Please design the cap that closes a torch clamp and carries the seam camera. Datum: the torch's axis, with heights measured from the clamp's rear edge toward the wire.

The clamp is 60 mm wide and 36 mm high and parts from you on the plane through the axis. The torch's sleeve is 32 mm across. Four M5 × 35 screws come through the clamp, 48 mm apart and at heights 8 and 28 mm, and stand 9 mm past the parting plane. A 5 mm dowel stands 5 mm out, 24 mm to one side at height 18 mm. The halves butt on that side; on the other they need a 1 mm gap, shared equally.

The camera's 5 mm plate lies on your far face, 29 mm from the axis at height 0. It must lean 12° toward the torch, to look at the wire's tip. Two M4 × 12 countersunk screws hold it, 30 mm apart, near mid-height. Allow 2 kg for the camera. 300 a year.

This piece sets where the camera looks, so its two working faces matter most: the parting face and the camera's face. I mill it from aluminium plate and cut the second face on an angle plate at 12°.

The block is 29 mm thick at the rear edge and 21.5 mm at the front, which still leaves 5.4 mm of metal behind the half bore. On the dowel's side the parting face butts against the clamp, so tightening can't shift the camera. On the other side it is cut back 0.5 mm, half of the gap that lets the bore close on the sleeve.

The M5 threads are 11.5 mm deep for the 9 mm that the screws stand out. The dowel hole is 7 mm deep for the same reason. The M4 threads run in square to the sloping face, 9 mm deep, and their drilled holes stop about 4 mm short of the bore.

The part in build123d (millimetres):

```python
"""Clamp cap. The torch's axis runs along z at y = -68; the clamp's rear edge is at z = 95, and +z leads toward the wire. The cap lies on the axis's -y side."""

import math
from dataclasses import dataclass, replace
from build123d import *

PITCH = {2: 0.4, 2.5: 0.45, 3: 0.5, 4: 0.7, 5: 0.8, 6: 1, 8: 1.25}
UP = (0, 0, 1)
TORCH_OFFSET = 68  # from the program's origin to the torch's axis
CLAMP_START, CLAMP_LENGTH, CLAMP_WIDTH, CLAMP_BORE, CLAMP_SLIT = 95, 36, 60, 32, 1
CLAMP_SCREWS = 48
CLAMP_ROWS = 20
TOOL_DOWEL = 5
CAMERA_AT, CAMERA_TILT = (-TORCH_OFFSET - 34, 96), 12
CAMERA_PLATE = (92, 36, 5)
CAP_SCREWS = 30
TO_BACK = Rot(-90, 0, 0)
CAMERA = Pos(0, *CAMERA_AT) * Rot(-CAMERA_TILT, 0, 0)
TORCH = Pos(0, -TORCH_OFFSET, 0)


@dataclass(frozen=True)
class Holes:
    """Like holes from their mouths into the piece. kind: through, blind, flat, tap, tap through, ream, ream through."""

    mouths: list
    way: tuple
    d: float
    depth: float
    kind: str = "through"
    cone: float = 0
    point: float = 140  # the drill's angle

    @property
    def drill(self):
        return self.d - PITCH[self.d] if "tap" in self.kind else round(self.d - 0.2, 1) if "ream" in self.kind else self.d

    @property
    def drill_depth(self):
        return self.depth + {"tap": 2 * PITCH.get(self.d, 0), "ream": 1}.get(self.kind, 0)

    def at(self, place):
        return replace(self, mouths=[spot(place, *p) for p in self.mouths], way=heading(place, self.way))

    def places(self, sunk=0):
        return [Plane(Vector(p) + Vector(self.way) * sunk, z_dir=-Vector(self.way)).location for p in self.mouths]


def spot(place, x=0, y=0, z=0):
    return tuple(round(v, 9) for v in (place * Pos(x, y, z)).position)


def heading(place, way=UP):
    return tuple(round(v, 11) for v in (place * Pos(*way)).position - place.position)


def half_section(points):
    with BuildSketch(Plane.XZ) as sketch:
        Polygon(*points, align=None)
    return sketch.sketch


def spun(points):
    with BuildPart() as part:
        revolve(half_section(points), Axis.Z)
    return part.part


def drills(*patterns):
    """What drills, taps, reamers and countersinks take away."""
    solids = []
    for holes in patterns:
        r, core, end = holes.d / 2, holes.drill / 2, -holes.drill_depth
        mouth = [(holes.cone / 2, 1), (holes.cone / 2, 0), (r, r - holes.cone / 2)] if holes.cone else [(r, 0)]
        floor = [(0, end)]
        if holes.kind in ("tap", "ream", "blind"):
            floor = [(core, -holes.depth), (core, end)] * (holes.kind != "blind") + [(0, end - core * math.tan(math.radians(90 - holes.point / 2)))]
        tool = spun([(0, mouth[0][1]), *mouth, (r, -holes.depth), *floor])
        solids += [place * tool for place in holes.places()]
    return solids


def clamp_rows(spacing, y):
    return [(x * spacing / 2, y, CLAMP_START + CLAMP_LENGTH / 2 + z * CLAMP_ROWS / 2) for x in (1, -1) for z in (1, -1)]


def cap_dowel(y):
    return [(CLAMP_SCREWS / 2, y, CLAMP_START + CLAMP_LENGTH / 2)]


def clamp_outline(near, far):
    """Clamp and cap butt on the dowel's side, which fixes the camera's place, and close on the torch across the slit."""
    with BuildSketch(Plane.XY.offset(CLAMP_START)) as sketch:
        with Locations((0, -(near + far) / 2)):
            Rectangle(CLAMP_WIDTH, far - near)
        with Locations(TORCH):
            Circle(CLAMP_BORE / 2, mode=Mode.SUBTRACT)
            Rectangle(CLAMP_WIDTH, CLAMP_SLIT, align=(Align.MAX, Align.CENTER), mode=Mode.SUBTRACT)
        fillet(sketch.vertices(), 1)
    return sketch.sketch


def cap_screws(y):
    return [(x * CAP_SCREWS / 2, y, CAMERA_PLATE[1] / 2) for x in (1, -1)]


def clamp_cap_holes():
    return [Holes(clamp_rows(CLAMP_SCREWS, -TORCH_OFFSET), (0, -1, 0), 5, 11.5, "tap"), Holes(cap_dowel(-TORCH_OFFSET), (0, -1, 0), TOOL_DOWEL, 7, "ream"),
            Holes(cap_screws(CAMERA_PLATE[2]), (0, 1, 0), 4, 9, "tap").at(CAMERA)]


with BuildPart() as part:
    extrude(clamp_outline(TORCH_OFFSET, -CAMERA_AT[0]), CLAMP_LENGTH)
    split(bisect_by=Plane(CAMERA * Pos(0, CAMERA_PLATE[2], 0) * TO_BACK))
    add(drills(*clamp_cap_holes()), mode=Mode.SUBTRACT)

result = part.part
```
